Food in a double grill grate rests on rows of these, thirty to a grate, so 1,500,000 are needed a year. Each one crosses three parallel 4.5 mm bars whose centres lie at 0, 198 and 396 mm; the outer rods also cross short bar ends at 17 and 379 mm. Neighbouring rods are 25 mm apart between centres, but on each side of a grid's middle rod a 5 mm handle shank takes a rod's place, 24 or 25 mm from it. Food 25 mm across must not fall between any of them. A rod's share of the standing load is 2 N, spread along it. It works over embers and is washed by hand. All thirty together may weigh 550 g, and an end may stand up to 10 mm past the outer bar's centre.

Mass settles the diameter. Thirty rods of 2.5 mm steel wire weigh about 470 g; at 3 mm they would weigh about 670 g. Even without help from the middle bar, 2 N over 396 mm gives 99 N mm and 65 MPa, far below the 355 MPa yield of cold S355 and still well below the 165 MPa or so that is left at 600 °C. The gap between neighbours is 22.5 mm, and less beside a handle shank.

The rod is straightened from coil, cut to 404 mm and resistance welded at every crossing, then nickel and chrome plated with its grid, so that the welds and cut ends are covered too. Zinc plating is unfit for the work: zinc melts at about 420 °C, which wire over embers can pass, and can then give off fumes beside the food; acid marinades dissolve it too. Nickel melts only at about 1,450 °C and chrome higher still, and both stand up to marinades far better. The grate's hinge links and locking slide can get as hot, so the same plating is asked of their designers. The rod stands 2 mm past one outer bar's centre, at the jig's stop, and 6 mm past the other. The ends have a 0.4 mm chamfer to take off the burr. A single length serves every place, which matters at 1.5 million a year.

The model, in CadQuery:

```python
"""Rod, along X from its end at the jig's stop, 2 mm outside the first outer bar's centre."""

import cadquery as cq

ROD_D = 2.5  # wire diameter; nickel and chrome plated once welded into its grid
END_CHAMFER = 0.4
SPAN = 396  # between the centres of the two outer bars
ROD_FLUSH, ROD_STUB = 2, 6  # past the outer bars' centres, at the jig's stop and at the other end
ROD_LENGTH = ROD_FLUSH + SPAN + ROD_STUB

result = (
    cq.Workplane("YZ")
    .circle(ROD_D / 2)
    .extrude(ROD_LENGTH)
    .faces("<X or >X")
    .edges()
    .chamfer(END_CHAMFER)
)
```
